A cast aluminium track wheel needs a hub that takes the drive from its axle. From the axle's collar face outward, the shaft is 30 mm across and carries two opposite keys, 8 × 7 × 50 mm, centred at 36 mm; the shaft ends at 71 mm, and a 58 mm cap there, drawn in by a bolt, must clamp the hub against the collar with its face at 72 mm. The wheel's boss runs from 8 mm to 71.5 mm from the collar face; it is 88 mm across at the collar end and 64 mm at the outer end, and can be bored and drilled as needed. Peak torque is 200 N m in both directions, and the track pulls with up to 4.3 kN, 12 mm from the collar. Wet grit surrounds it. The shop needs 40 a year.

Keys working back and forth in cast aluminium would hammer their slots loose, so the hub is 42CrMo4. Counting two keys as one and a half, 200 N m gives 13.3 kN / (1.5 × 42 × 3) = 70 MPa on their flanks.

It is turned in one piece: an 88 mm flange, 8 mm thick, against the collar, and a 46 mm sleeve through the wheel. The sleeve leaves 9 mm of aluminium in the 64 mm end of the boss. The hub is 72 mm long, so the cap clamps steel from end to end. Both keyways are broached right through.

Four 8 mm dowels on a 66 mm circle carry the torque on. With 16 mm of each in the wheel, they bear with 12 MPa. Four countersunk M6 screws between them only clamp. The dowel holes are reamed through hub and wheel once these are screwed together, so all four share the load, and the two stay a pair.

The part in FreeCAD (millimetres):

```python
"""Wheel hub."""

import math

import FreeCAD as App
import Part
from FreeCAD import Vector

SLIP = 0.03
LEAD = 0.5  # lead-in chamfer
CLEAR = {3: 3.4, 4: 4.5, 5: 5.5, 6: 6.6, 8: 9.0, 10: 11.0, 12: 13.5}
DOWEL = 8  # ISO 2338 m6, in holes that are reamed H7 through both pieces, once these are screwed together
KEYS = {20: (6, 6, 3.5, 2.8), 25: (8, 7, 4, 3.3), 30: (8, 7, 4, 3.3)}  # DIN 6885 A by shaft: width, height, depth in the shaft, in the hub
AXLE_D = 30
BEARING = (30, 62, 16)  # 6206
AXLE_BEARINGS, WHEEL_BEARINGS = (133, 192), (226, 268)
COLLAR = (AXLE_BEARINGS[1] + BEARING[2], WHEEL_BEARINGS[0])
HUB_D = 88
REAR_HUB_END = 298
WHEEL_HUB_D = 46
WHEEL_HUB_T = 8
WHEEL_HUB_PCD = 66
WHEEL_BACK = COLLAR[1] + WHEEL_HUB_T
AXLE_KEYS = {"sprocket": (117, 25, 2), "wheel": (262, 50, 2), "worm": (30, 50, 2), "flipper": (310.5, 50, 2)}  # middle, length and number


def polar(r, angle, centre=(0, 0)):
    return centre[0] + r * math.cos(math.radians(angle)), centre[1] + r * math.sin(math.radians(angle))


def ring_of(pcd, count, start=0):
    return [polar(pcd / 2, start + k * 360 / count) for k in range(count)]


def turned(points):
    """Revolves (r, z) points about Z; a third number chamfers that corner."""
    path = []
    for before, p, after in zip(points[-1:] + points[:-1], points, points[1:] + points[:1]):
        corner = Vector(p[0], 0, p[1])
        if len(p) > 2:
            for q in (before, after):
                along = Vector(q[0], 0, q[1]) - corner
                path.append(corner + along * (p[2] / along.Length))
        else:
            path.append(corner)
    profile = Part.Face(Part.makePolygon(path + path[:1]))
    return profile.revolve(Vector(0, 0, 0), Vector(0, 0, 1), 360)


def drilled(points, z, d, depth):
    """Holes from each place, into the metal below it."""
    return [Part.makeCylinder(d / 2, depth, Vector(x, y, z - depth)) for x, y in points]


def countersunk(points, z, d, depth):
    """For ISO 10642 screws, put in from below."""
    tools = []
    for x, y in points:
        tools.append(Part.makeCylinder(CLEAR[d] / 2, depth, Vector(x, y, z)))
        tools.append(Part.makeCone(1.12 * d, 0, 1.12 * d, Vector(x, y, z)))
    return tools


def keyway(d, z0, z1, count=1):
    width, reach = KEYS[d][0], d / 2 + KEYS[d][3]
    return [Part.makeBox(reach, width, z1 - z0, Vector(x, -width / 2, z0)) for x in (0, -reach)[:count]]


WHEEL_DOWELS, WHEEL_SCREWS = ring_of(WHEEL_HUB_PCD, 4), ring_of(WHEEL_HUB_PCD, 4, 45)


def make_wheel_hub():
    """Two keys pass the drive's peak into its steel at 70 MPa, and four dowels on into the cast wheel at 12. Z runs outward along the axle, with the collar's face at Z = 226."""
    r, bore = (WHEEL_HUB_D - SLIP) / 2, AXLE_D / 2
    part = turned([(bore, COLLAR[1], LEAD), (HUB_D / 2, COLLAR[1], LEAD), (HUB_D / 2, WHEEL_BACK, LEAD), (r, WHEEL_BACK), (r, REAR_HUB_END, 1), (bore, REAR_HUB_END, LEAD)])
    for tool in (
        keyway(AXLE_D, COLLAR[1], REAR_HUB_END, AXLE_KEYS["wheel"][2])
        + countersunk(WHEEL_SCREWS, COLLAR[1], 6, WHEEL_HUB_T)
        + drilled(WHEEL_DOWELS, WHEEL_BACK, DOWEL, WHEEL_HUB_T)
    ):
        part = part.cut(tool)
    return part.removeSplitter()


result = make_wheel_hub()
Part.show(result)
```
